Inside a toy's wheel drive, one double gear links the second pinion to the output wheel. It turns on a fixed 2 mm steel pin.

Datum: the gear's lower end, z = 0, on the pin's axis.
- Bosses of the case: at z = -0.1 and 7.3.
- Driving pinion: 10 teeth, module 0.5, profile shift +0.4, centre 11.0 mm away, z = -0.6 to 2.3.
- Output wheel: 36 teeth, module 0.6, shift -0.4, centre 13.8 mm away, z = 2.4 to 6.9. Its 8 mm hub continues below it.
- Output torque: 0.05 N m rated, 0.08 N m at most.
- Speed: up to 1,000 rpm, greased once for life.
- It should run quietly.
- 120,000 a year, four to a toy.

The centre distances settle the teeth: 2 × 11.0 / 0.5 − 10 = 34 on the large gear, and 2 × 13.8 / 0.6 − 36 = 10 on the small one. The shifts are the opposite of each mate's, -0.4 and +0.4; the positive one leaves the small gear's ten teeth almost no undercut.

At 0.08 N m the output wheel's teeth carry 0.08 / 0.0108 = 7.4 N. Over 4.5 mm of face, with a form factor of 0.28, that is about 10 MPa. Acetal stands this, runs quietly on a steel pin, and moulds to shape at this volume with no cutting.

The large gear is 1.8 mm thick, which leaves 0.6 mm below the output wheel. Its tip radius of 8.8 mm passes the hub by 1 mm. The small gear continues to 7.2 mm, past the whole face of its mate, with 0.1 mm of float at each end. The 2.1 mm bore leaves room for grease.

The model, in CadQuery:

```python
"""Final cluster."""

import math
import cadquery as cq

PLAY = 0.1
FINE, COARSE, SHIFT, BACKLASH = 0.5, 0.6, 0.4, 0.05
PINION_Z = 10
CLUSTER_Z = 34
CLUSTER_T = 1.8
FINAL_H = 7.2
PIN_D = 2


def polar(r, degrees):
    return r * math.cos(math.radians(degrees)), r * math.sin(math.radians(degrees))


def gear_outline(plane, module, teeth, shift):
    """Involute teeth of 20 degrees, the first on +x."""
    angle, pitch = math.radians(20), module * teeth / 2
    base, tip, root = pitch * math.cos(angle), pitch + module * (1 + shift), pitch - module * (1.25 - shift)
    thick = module * (math.pi / 2 + 2 * shift * math.tan(angle)) - BACKLASH
    involute = lambda a: math.tan(a) - a
    half = lambda r: math.degrees(thick / 2 / pitch + involute(angle) - involute(math.acos(min(base / r, 1))))
    middle = base + (tip - base) * 0.45

    wire = plane.moveTo(*polar(base, -half(base)))
    for k in range(teeth):
        at, after = 360 * k / teeth, 360 * (k + 1) / teeth
        wire = (
            wire.threePointArc(polar(middle, at - half(middle)), polar(tip, at - half(tip)))
            .lineTo(*polar(tip, at + half(tip)))
            .threePointArc(polar(middle, at + half(middle)), polar(base, at + half(base)))
            .lineTo(*polar(root, at + half(base)))
            .lineTo(*polar(root, after - half(base)))
            .lineTo(*polar(base, after - half(base)))
        )
    return wire.close()


module = COARSE
height = FINAL_H

wheel = gear_outline(cq.Workplane("XY"), FINE, CLUSTER_Z, -SHIFT).extrude(CLUSTER_T)
pinion = gear_outline(cq.Workplane("XY", origin=(0, 0, CLUSTER_T)), module, PINION_Z, SHIFT).extrude(height - CLUSTER_T)
bore = cq.Workplane("XY").circle((PIN_D + PLAY) / 2).extrude(height)

result = wheel.union(pinion).cut(bore)
```
